- Housing of a small hydraulic gear pump behind an excavator's main pump; 5,000 a year.
- Datum: midway between the gear axes on the cover joint, z toward the main pump.
- Gears, 36.76 mm across, at x = ±15.9 between floating blocks 36.88 across. Stack 46 mm, end play 0.2. A rubber balance seal on each block's back presses on the pocket's wall; the rear one lies at the cover. Inlet side +y.
- The 18 mm drive shaft leaves at x = 15.9 through a 26 mm lip seal, z = 49 to 55, under a 28 mm circlip.
- Main pump at z = 73: recess 82.55 × 7 deep on the drive axis; M10 bolts at (−6, −57) and (37.8, 57); suction opening 16 × 28 at x = −35; 2 mm face ring on circles of 90 (drive axis) and 48 (x = −24).
- Cover: M10 bolts at (±32, ±32), entering 17 mm; 6 mm dowels at x = ±48; a 2 mm O-ring in the cover's face, on circles of 47 round the gear axes.
- Outlet G1/2, facing −y at z = 29.
- 13 L/min, 40 bar, proof 120.

The housing must hold pressure, guide the blocks and bring oil from a face opening to the inlet side of the gears. Sand-cast GJL-300 suits this: cores form the pocket and the duct, and iron grows with heat much as steel gears do.

Two 37 mm bores, 46.2 mm deep, make a blind pocket, so only one casing joint sees outlet pressure. The suction duct, 16 mm wide, crosses above the roof and drops down a well at y = 22; 13 L/min flows there at 1.1 m/s. The 6.8 mm roof under the duct sees 0.5 × 12 × 16² / 6.8² = 33 MPa at 120 bar.

The lip seal's 26 mm seat lies below a 28 mm bore, so the seal passes the circlip groove untouched. The M10 holes are tapped 21 mm deep for 17 mm of bolt. A scallop beside the lower ear makes room for the mounting bolt's head above the port. It cuts some 6 mm into the port's pad beneath the flange, where the pattern can't draw, so it needs a small core of its own. The outside has 1° of draft, and milling finishes the faces, bores and seats.

The model, in build123d:

```python
"""Body."""

from math import acos, cos, radians, sin, tan
from build123d import *

MODULE = 2.5
TEETH = 12
SHIFT = 0.4
GEAR_W, CENTRES = 12, 31.8
POCKET_D = MODULE * (TEETH + 2 + 2 * SHIFT)
AXIS_X = CENTRES / 2
AXES = [(AXIS_X, 0), (-AXIS_X, 0)]
LEAD = 0.5
BLOCK_H = 17
FILM = 0.03
FLOAT = 0.07
CASE_L, CASE_W, CASE_END, CASE_BEVEL, CASE_R, DRAFT = 110, 84, 34, 30, 12, 1
BODY_H = 73
EDGE_BREAK = 0.3  # round the mounting face, its groove and holes, and the spot face
FLANGE_D, FLANGE_H, FLANGE_R = 101, 10.5, 2.5
EAR_SPAN, EAR_ANGLE, EAR_W, EAR_REACH, EAR_R, EAR_HOLE = 122, 69, 26, 68, 6, 11
EAR_X, EAR_Y = EAR_SPAN / 2 * cos(radians(EAR_ANGLE)), EAR_SPAN / 2 * sin(radians(EAR_ANGLE))
EARS = [(AXIS_X - EAR_X, -EAR_Y), (AXIS_X + EAR_X, EAR_Y)]
EAR_SEAT_D, EAR_SEAT_DEPTH = 21, 0.5  # takes an ISO 7089 M10 washer
SCALLOP_D, SCALLOP_H, SCALLOP_R, SCALLOP_Y, SCALLOP_TAPER = 20, 14, 4, -50, 8
SPIGOT_D, SPIGOT_H = 82.55 - 0.03, 6.35  # the pilot size of SAE J744 A; the ears follow the main pump, so this is no SAE A flange
NOTCH_W, NOTCH_R, NOTCH_ANGLE = 11, 36, 60
NOTCH_WAYS = [Vector(1, 0).rotate(Axis.Z, side * NOTCH_ANGLE) for side in (-1, 1)]
TOP_Z = BODY_H + SPIGOT_H
FACE_RING_D, FACE_LOBE_D, FACE_LOBE_X = 90, 48, -24  # an empty groove; its O-ring comes with the main pump
PAD_W, PAD_FOOT_W, PAD_FOOT_Z, PAD_KNEE_Z, PAD_H, PAD_R, PAD_SLOPE = 57, 36, 3.5, 23, 3.5, 6, 30
PORT_Z, SPOT_D, SPOT_Y = 29, 36, -45
PORT_D = 20.96
PORT_THREAD_L = 18
PORT_DRILL, PORT_DEPTH, OUTLET_D = 19, 21, 12
POCKET_H = GEAR_W + 2 * (FILM + BLOCK_H + FLOAT)
POCKET_LEAD = 0.2  # small, since oil gets round the rear balance seal through it
CHANNEL_W, CHANNEL_L = 16, 38  # inlet and outlet rooms beside the mesh
INLET_W, INLET_L, INLET_X = 16, 28, -35  # suction opening beside the spigot
DUCT_Z, DUCT_H, DUCT_R, WELL_Y, WELL_Z = 53, 14.5, 3, 22, 15  # cored suction duct
THROAT_Y, THROAT_TOP = 15, POCKET_H + 1  # straight walls from the well meet the gear chambers in blunt edges
SHAFT_HOLE, LIP_D, LIP_H, LIP_Z = 19, 26, 6, 49
ENTRY_D, LIP_LEAD, LIP_LEAD_ANGLE = 28, 1, 30  # the shaft seal passes bore and circlip groove untouched
CLIP_D = 29.4
CLIP_GROOVE_W = 1.3
CLIP_Z = LIP_Z + LIP_H + 0.3
RING_W = 3
RING_DEPTH = 1.5
BOLT_D = 10
BOLT_PITCH = 1.5
BOLT_SQUARE = 64
BOLTS = [(x * BOLT_SQUARE / 2, y * BOLT_SQUARE / 2) for x, y in ((1, -1), (1, 1), (-1, 1), (-1, -1))]
TAP_DEPTH = 21
TAP_DRILL_DEPTH = 26
DOWEL_D = 6
DOWEL_IN = 10
DOWEL_X = 48
DOWEL_DRILL = 5.8
DOWELS = [(DOWEL_X, 0), (-DOWEL_X, 0)]
UP = (Align.CENTER, Align.CENTER, Align.MIN)
DOWN = (Align.CENTER, Align.CENTER, Align.MAX)
GEAR_Z = POCKET_H / 2


def drilled(d, depth, point=140):
    """A blind hole down from the origin, with the drill's point."""
    with BuildPart() as hole:
        with BuildSketch(Plane.XZ):
            Polygon((0, 0), (0, -depth - d / 2 / tan(radians(point / 2))), (d / 2, -depth), (d / 2, 0), align=None)
        revolve(axis=Axis.Z)
    return hole.part


def reamed(d, depth):
    """A dowel hole; its drill goes on a little further."""
    with BuildPart() as hole:
        add(drilled(DOWEL_DRILL, depth + 1))
        Cylinder(d / 2, depth, align=DOWN)
    return hole.part


def case_blank(top, bottom):
    """The casing between two heights: a rectangle with bevelled, rounded corners, drafted through the joint at z = 0."""
    side = CASE_L / 2 - (CASE_W - CASE_END) / 2 * tan(radians(CASE_BEVEL))
    half = [(side, -CASE_W / 2), (CASE_L / 2, -CASE_END / 2), (CASE_L / 2, CASE_END / 2), (side, CASE_W / 2)]
    with BuildPart() as blank:
        with BuildSketch(Plane.XY.offset(top)) as outline:
            Polygon(*half, *[(-x, -y) for x, y in half], align=None)
            fillet(outline.vertices(), CASE_R)
            if top:
                offset(amount=top * tan(radians(DRAFT)))
        extrude(amount=bottom - top, taper=DRAFT)
    return blank.part


def flange_outline():
    with BuildSketch() as outline:
        with Locations(AXES[0]):
            Circle(FLANGE_D / 2)
        with Locations(*[(x, y / EAR_Y * EAR_REACH / 2) for x, y in EARS]):
            Rectangle(EAR_W, EAR_REACH)
        fillet(outline.vertices().filter_by(lambda v: abs(v.Y) > 1), EAR_R)
    return outline.sketch


def notch_outlines():
    with BuildSketch() as outlines:
        for way in NOTCH_WAYS:
            SlotCenterPoint(way * SPIGOT_D / 2 + AXES[0], way * NOTCH_R + AXES[0], NOTCH_W)
    return outlines.sketch


def face_ring():
    """Centre line of the face seal's groove, round spigot and inlet."""
    a = acos((FACE_RING_D - FACE_LOBE_D) / 2 / (FACE_LOBE_X - AXIS_X))
    big, small = [[(x + d / 2 * cos(a), s * d / 2 * sin(a)) for s in (1, -1)] for x, d in ((AXIS_X, FACE_RING_D), (FACE_LOBE_X, FACE_LOBE_D))]
    with BuildLine() as ring:
        ThreePointArc(big[1], (AXIS_X + FACE_RING_D / 2, 0), big[0])
        Line(big[0], small[0])
        ThreePointArc(small[0], (FACE_LOBE_X - FACE_LOBE_D / 2, 0), small[1])
        Line(small[1], big[1])
    return ring.wire()


def ring_groove(line):
    with BuildPart() as groove:
        add(Face(line.offset_2d(RING_W / 2), [line.offset_2d(-RING_W / 2)]))
        extrude(amount=RING_DEPTH, dir=(0, 0, -1))
    return groove.part


def pocket_outline(stock=0):
    with BuildSketch() as outline:
        with Locations(*AXES):
            Circle(POCKET_D / 2 - stock)
        SlotOverall(CHANNEL_L - 2 * stock, CHANNEL_W - 2 * stock, rotation=90)
    return outline.sketch


def suction_duct():
    """From the inlet in the mounting face, over the pocket's roof and down beside the mesh."""
    start, end = Vector(INLET_X, (INLET_L - INLET_W) / 2), Vector(0, WELL_Y)
    with BuildPart() as throat:
        with BuildSketch(Plane.XY.offset(WELL_Z)):
            SlotCenterPoint((0, (THROAT_Y + WELL_Y) / 2), end, INLET_W)
        extrude(amount=THROAT_TOP - WELL_Z)
        fillet(throat.edges().filter_by(Plane.XY), DUCT_R)
    with BuildPart() as duct:
        with BuildSketch(Plane.XY.offset(DUCT_Z)):
            SlotCenterPoint((start + end) / 2, end, INLET_W)
        extrude(amount=DUCT_H)
        fillet(duct.edges().filter_by(Plane.XY), DUCT_R)
        with BuildSketch(Plane.XY.offset(DUCT_Z + DUCT_R)):
            with Locations((INLET_X, 0)):
                SlotOverall(INLET_L, INLET_W, rotation=90)
        extrude(amount=TOP_Z - DUCT_Z)
        with Locations((0, WELL_Y, WELL_Z + DUCT_R)):
            Cylinder(INLET_W / 2, DUCT_Z - WELL_Z, align=UP)
        add(throat.part)
    return duct.part


def scallop():
    """Room for the head of the mounting bolt above the port."""
    with BuildPart() as room:
        with BuildSketch(Plane.XY.offset(BODY_H - FLANGE_H)):
            with Locations((EARS[0][0], SCALLOP_Y)):
                Circle(SCALLOP_D / 2)
        extrude(amount=-SCALLOP_H, taper=SCALLOP_TAPER)
        fillet(room.edges().sort_by(Axis.Z)[0], SCALLOP_R)
    return room.part


def body_outside(stock=0):
    """The cast outside up to the mounting face, with stock there and on the joint."""
    top, lean = BODY_H + stock, tan(radians(DRAFT))
    wall = Plane.XZ.offset(CASE_W / 2).rotated((DRAFT, 0, 0))
    with BuildPart() as flange:
        with BuildSketch(Plane.XY.offset(top)):
            offset(flange_outline(), stock * lean)
        extrude(amount=-FLANGE_H - stock, taper=DRAFT)
        fillet(flange.edges().group_by(Axis.Z)[0], FLANGE_R)
    with BuildPart() as pad:
        with BuildSketch(wall) as foot:
            half = [(PAD_FOOT_W / 2, PAD_FOOT_Z), (PAD_W / 2, PAD_KNEE_Z), (PAD_W / 2 + BODY_H * lean, PAD_KNEE_Z + BODY_H)]
            Polygon(*half, *[(-x, z) for x, z in reversed(half)], align=None)
            fillet(foot.vertices(), PAD_R)
        extrude(amount=PAD_H, taper=PAD_SLOPE)
        fillet(pad.faces().sort_by(Axis.Y)[0].edges(), FLANGE_R)
        split(bisect_by=Plane.XY.offset(top), keep=Keep.BOTTOM)
    with BuildPart() as outside:
        add(case_blank(top, -stock))
        for boss in (pad.part, flange.part):
            before = outside.part
            add(boss)
            fillet([e for e in outside.edges() if (e @ 0.5).Z < top - 1 and before.is_inside(e @ 0.5, 0.001) and boss.is_inside(e @ 0.5, 0.001)], FLANGE_R)
    return outside.part


with BuildPart() as body:
    add(body_outside())
    add([scallop(), suction_duct()], mode=Mode.SUBTRACT)
    with Locations((0, 0, BODY_H)):
        add(ring_groove(face_ring()), mode=Mode.SUBTRACT)
    with Locations(*[(x, y, BODY_H - FLANGE_H) for x, y in EARS]):
        Cylinder(EAR_HOLE / 2, FLANGE_H, align=UP, mode=Mode.SUBTRACT)
        Cylinder(EAR_SEAT_D / 2, EAR_SEAT_DEPTH, align=UP, mode=Mode.SUBTRACT)
    chamfer(body.edges(Select.LAST).filter_by(GeomType.CIRCLE).filter_by(lambda e: abs(e.radius - EAR_HOLE / 2) < 0.01), EDGE_BREAK)
    chamfer(body.edges().group_by(Axis.Z)[-1], EDGE_BREAK)
    with Locations((AXIS_X, 0, BODY_H)):
        Cylinder(SPIGOT_D / 2, SPIGOT_H, align=UP)
    with Locations((AXIS_X, 0, TOP_Z)):
        CounterBoreHole(SHAFT_HOLE / 2, LIP_D / 2, TOP_Z - LIP_Z, TOP_Z - GEAR_Z)
        Hole(ENTRY_D / 2, TOP_Z - CLIP_Z)
    extrude(Pos(0, 0, BODY_H) * notch_outlines(), SPIGOT_H, mode=Mode.SUBTRACT)
    chamfer(body.edges().group_by(Axis.Z)[-1], LEAD)
    extrude(pocket_outline(), POCKET_H, mode=Mode.SUBTRACT)
    with Locations(*AXES):
        Cone(POCKET_D / 2 + POCKET_LEAD, 0, POCKET_D / 2 + POCKET_LEAD, align=UP, mode=Mode.SUBTRACT)
    with Locations((AXIS_X, 0, CLIP_Z)):
        Cylinder(CLIP_D / 2, CLIP_GROOVE_W, align=UP, mode=Mode.SUBTRACT)
        Cone(LIP_D / 2, LIP_D / 2 + LIP_LEAD * tan(radians(LIP_LEAD_ANGLE)), LIP_LEAD, align=DOWN, mode=Mode.SUBTRACT)
    with Locations(*[Pos(x, y) * Rot(180, 0, 0) for x, y in BOLTS]):
        add(drilled(BOLT_D - BOLT_PITCH, TAP_DRILL_DEPTH), mode=Mode.SUBTRACT)
        Cylinder(BOLT_D / 2, TAP_DEPTH, align=DOWN, mode=Mode.SUBTRACT)
    with Locations(*[Pos(x, y) * Rot(180, 0, 0) for x, y in DOWELS]):
        add(reamed(DOWEL_D, DOWEL_IN), mode=Mode.SUBTRACT)
    with Locations(Pos(0, SPOT_Y, PORT_Z) * Rot(90, 0, 0)):
        Cylinder(SPOT_D / 2, PAD_H, align=UP, mode=Mode.SUBTRACT)
        chamfer(body.edges(Select.LAST).filter_by(GeomType.ELLIPSE), EDGE_BREAK)
        Cylinder(PORT_D / 2, PORT_THREAD_L, align=DOWN, mode=Mode.SUBTRACT)
        add([drilled(PORT_DRILL, PORT_DEPTH), drilled(OUTLET_D, -SPOT_Y - (CHANNEL_L - CHANNEL_W) / 2)], mode=Mode.SUBTRACT)

result = body.part
```
